In the tilt drive of a pipe camera, this idler passes motion between two gears on opposite sides of it, all three in one line and one plane. It turns on a ball bearing, 7 x 13 x 4 mm, which sits on a fixed post. From the post's axis, a 17-tooth steel pinion is 20.0 mm away and an 18-tooth brass gear 20.4 mm away, both of module 0.8 with teeth 4.2 mm wide. The wall behind and the cap in front are 5 mm apart. The drive runs both ways with up to 89 N at the teeth, at about 13 rpm, dry and closed in. Play shows in the picture, so keep it small. 150 a year.

Both distances give the same count: 2 x 20.0/0.8 - 17 = 33 and 2 x 20.4/0.8 - 18 = 33 teeth. The gear is 28 mm over its tips.

An idler's teeth are pushed on both flanks, but 89 N on a 4.2 mm face is only about 89/(4.2 x 0.8 x 0.37) = 72 MPa at the root. Brass takes that at this slow speed. It is turned and hobbed from C360, which needs no coating in a dry space.

The blank is a plain ring as wide as the teeth. It leaves 0.8 mm in the 5 mm gap, to be shared between wall and cap. There is no hub, because the bearing fits inside the gear itself. The bore is 12.99 mm, a light press on the bearing's 13 mm outside, with a 0.3 mm chamfer at both ends so that the bearing can go in from either.

Each tooth is thinned by only 0.02 mm, to keep the play at the camera small.

The model, in CadQuery:

```python
"""Large tilt idler."""

from math import acos, cos, pi, radians, sin, tan
import cadquery as cq

SMALL_RING_PRESS = 0.01
MR137 = (7, 13, 4)
TILT_M, TILT_TEETH, TILT_GEAR_W = 0.8, 33, 4.2
TILT_BACKLASH = 0.02  # off each gear's teeth: 0.3 degrees at the camera


def half_tooth(module, teeth, radius, backlash):
    """Half the angle that a 20 degree involute tooth fills at that radius."""
    involute = lambda angle: tan(angle) - angle
    base = module * teeth / 2 * cos(radians(20))
    return (pi / 2 - backlash / module) / teeth + involute(radians(20)) - involute(acos(min(base / radius, 1)))


def gear_outline(module, teeth, backlash):
    """Spur gear with a tooth on +x."""
    pitch = module * teeth / 2
    root, tip = pitch - 1.25 * module, pitch + module
    start = max(pitch * cos(radians(20)), root + 0.3 * module)
    middle = (start + tip) / 2
    half = [half_tooth(module, teeth, r, backlash) for r in (start, middle, tip)]
    foot = min(half[0] + 0.12 * module / root, 0.85 * pi / teeth)
    polar = lambda r, angle: (r * cos(angle), r * sin(angle))
    step = 2 * pi / teeth
    outline = cq.Workplane("XY").moveTo(*polar(root, -foot))
    for k in range(teeth):
        mid = k * step
        outline = (
            outline.lineTo(*polar(start, mid - half[0]))
            .threePointArc(polar(middle, mid - half[1]), polar(tip, mid - half[2]))
            .threePointArc(polar(tip, mid), polar(tip, mid + half[2]))
            .threePointArc(polar(middle, mid + half[1]), polar(start, mid + half[0]))
            .lineTo(*polar(root, mid + foot))
        )
        if k < teeth - 1:
            outline = outline.lineTo(*polar(root, mid + step - foot))
    return outline.close()


result = (
    gear_outline(TILT_M, TILT_TEETH, TILT_BACKLASH)
    .extrude(TILT_GEAR_W)
    .cut(cq.Workplane("XY").circle((MR137[1] - SMALL_RING_PRESS) / 2).extrude(TILT_GEAR_W))
    # both rims of the bore
    .edges(cq.selectors.BoxSelector((-1, -1, -1), (1, 1, TILT_GEAR_W + 1)))
    .chamfer(0.3)
)
```
